- Heats a 57.15 mm steel plate evenly, to 250 °C.
- Datum: centre of the block's underside; the plate's flat underside is at z 19.
- Plate: central boss, 14.8 mm across, down to z 11; below it a bolt head 12.7 across flats. Two M3x20 screws come from below at (0, ±14), on 7 mm spring washers.
- Heat source: two cartridges, 6.3 x 38.1 mm, 75 W each, leads at one end. They must be replaceable even when stuck.
- From below: thermocouple, M6 with 3 mm tip, 16 long, at (-21, 0); cut-out, M4 stud, 5.5 long, at (19, 4); earth screw, M3, at (-20, 12).
- Supports: three M3 studs, 5.7 long, radius 23, at 90, 210 and 330°.
- A cup of 62.5 mm bore surrounds it.
- 100 a year.

Even heat calls for aluminium. A 6061 disc is turned to the plate's diameter, then milled, drilled and nickel plated. It loses over half its strength within days at 250 °C, so its threads bear only light tightening and need inspection when the cartridges are changed.

The 15 mm centre bore clears both the boss and the bolt head's 14.7 mm corners. The cartridges therefore lie either side, at x ±12 and z 12, with 1.3 mm of wall to that bore.

Their bores are reamed to 6.35 mm: 0.05 mm clearance passes heat well and still lets them in. The bores run right through, so a stuck cartridge can be driven out. An M4 set screw from below holds each.

Two notches, 13 mm wide and 15.8 mm high, give the leads room to bend down. The rib left between them carries one support and one plate screw. Above the notches 3.2 mm remains, so the plate is still backed there.

The sensor's hole ends about 1.6 mm under the top, close to the plate.

The model, in OpenSCAD:

```openscad
// Heater block.

$fn = 96;
eps = 0.01;

STAGE_D = 57.15;
PLATE_BOSS_D = 14.8;
BLOCK_T = 19;
BLOCK_BORE = PLATE_BOSS_D + 0.2;
HEATER_BORE = 6.35;
HEATER_X = 12;
HEATER_H = 12;
// room for their leads
NOTCH_W = 13;
NOTCH_H = 15.8;
NOTCH_Y = 13;
NOTCH_CORNER = 3.3;
SENSOR_D = 3;
SENSOR_L = 16;
HEAD_SINK_D = 7.5;
HEAD_SINK_H = 3.2;

function polar(r, angle) = [r * cos(angle), r * sin(angle)];

POSTS = [for (a = [90, 210, 330]) polar(23, a)];
PLATE_SCREWS = [for (s = [1, -1]) [0, s * 14]];
SET_SCREWS = [for (s = [1, -1]) [s * HEATER_X, -5]];
SENSOR = [-21, 0];
CUTOUT = [19, 4];
BLOCK_EARTH = [-20, 12];

// thread diameter, thread depth, core diameter, core depth
TAP_SET = [4, 10.5, 3.3, HEATER_H];
TAP_CUTOUT = [4, 7, 3.3, 8.5];
TAP_BLOCK = [3, 7, 2.5, 8.5];
TAP_SENSOR = [6, 7.5, 5, 9.5];

// The outline of [diameter, z] corners, revolved about z.
module turned(outline) {
    rotate_extrude()
        polygon([for (p = outline) [p[0] / 2, p[1]]]);
}

function drill_point(d) = d / 2 / tan(59);

// Holes rise from the underside of the block.
module drilled(d, depth) {
    turned([[0, -eps], [d, -eps], [d, depth], [0, depth + drill_point(d)]]);
}

// Drilled, then tapped or reamed to d.
module stepped_hole(tap) {
    d = tap[0];
    depth = tap[1];
    core = tap[2];
    core_depth = tap[3];
    turned([
        [0, -eps], [d, -eps], [d, depth], [core, depth],
        [core, core_depth], [0, core_depth + drill_point(core)]
    ]);
}

module counterbored_hole() {
    translate([0, 0, -eps]) {
        cylinder(d = 3.4, h = BLOCK_T + 2 * eps);
        cylinder(d = HEAD_SINK_D, h = HEAD_SINK_H + eps);
    }
}

module notch() {
    translate([0, 0, -eps])
        linear_extrude(NOTCH_H + eps)
            offset(r = NOTCH_CORNER) offset(delta = -NOTCH_CORNER)
                translate([-NOTCH_W / 2, 0])
                    square([NOTCH_W, STAGE_D / 2]);
}

module at(spots) {
    for (p = spots)
        translate([p[0], p[1], 0])
            children();
}

difference() {
    cylinder(d = STAGE_D, h = BLOCK_T, $fn = 192);

    translate([0, 0, -eps])
        cylinder(d = BLOCK_BORE, h = BLOCK_T + 2 * eps);

    for (x = [HEATER_X, -HEATER_X]) {
        translate([x, 0, HEATER_H])
            rotate([90, 0, 0])
                cylinder(d = HEATER_BORE, h = 2 * STAGE_D, center = true);
        translate([x, NOTCH_Y, 0])
            notch();
    }

    at(PLATE_SCREWS) counterbored_hole();
    at(SET_SCREWS) stepped_hole(TAP_SET);
    at([CUTOUT]) stepped_hole(TAP_CUTOUT);
    at(concat(POSTS, [BLOCK_EARTH])) stepped_hole(TAP_BLOCK);
    at([SENSOR]) {
        stepped_hole(TAP_SENSOR);
        drilled(SENSOR_D + 0.1, SENSOR_L + 0.5);
    }
}
```
